Between the two front legs of a drone's landing gear, a tie keeps the feet from spreading when a full aircraft lands hard, which I put at 1 kN along its length. The legs are 26 mm tubes whose axes are 405 mm apart at this height, and each carries a clamp with a level socket of 20.4 mm bore that reaches 64 mm from the leg's axis and is crossed by an M4 bolt 52 mm from that axis. It lives among wet crops and fertiliser; 40,000 a year.

A straight pull between two round sockets asks for no more than a straight tube. I saw it from 6063-T6, 20 mm across with a 1.5 mm wall, drill it across at both ends and anodise it.

At a hole the wall still has 74 mm², so 1 kN gives only 14 MPa. The bolt's pressure on the hole decides the wall instead: 1,000 / (2 × 1.5 × 4) = 83 MPa, which the alloy carries without the hole growing long.

The tube is about 369 mm long, so each end stops 18 mm from the leg's axis and, as the legs lean inward by 6° toward the top, 3.9 mm from its surface at the tube's upper edge. That leaves 34 mm of tube beyond each bolt hole, and the ends can't touch the legs when lengths vary. The 4.5 mm holes are 301 mm apart.

The model, in FreeCAD:

```python
"""Crossbar front."""

import math
import FreeCAD as App
import Part
from FreeCAD import Vector

BOTH = (1, -1)
LEG_SPLAY = 6
FOOT_X = 228
BAR_D, BAR_WALL, BAR_HEIGHT = 20, 1.5, 242
TEE_BOLT = 52
BAR_INSET = 18

ALONG_X = Vector(1, 0, 0)

# Where the crossbar meets a leg
tee_x = FOOT_X - BAR_HEIGHT * math.sin(math.radians(LEG_SPLAY))
bar_half = tee_x - BAR_INSET

start = Vector(-bar_half, 0, 0)
bar = Part.makeCylinder(BAR_D / 2, 2 * bar_half, start, ALONG_X)
bore = Part.makeCylinder(BAR_D / 2 - BAR_WALL, 2 * bar_half, start, ALONG_X)
bar = bar.cut(bore)

bar_holes = [
    Part.makeCylinder(4.5 / 2, 2 * BAR_D, Vector(s * (tee_x - TEE_BOLT), 0, -BAR_D))
    for s in BOTH
]
bar = bar.cut(bar_holes)

result = bar
Part.show(result)
```
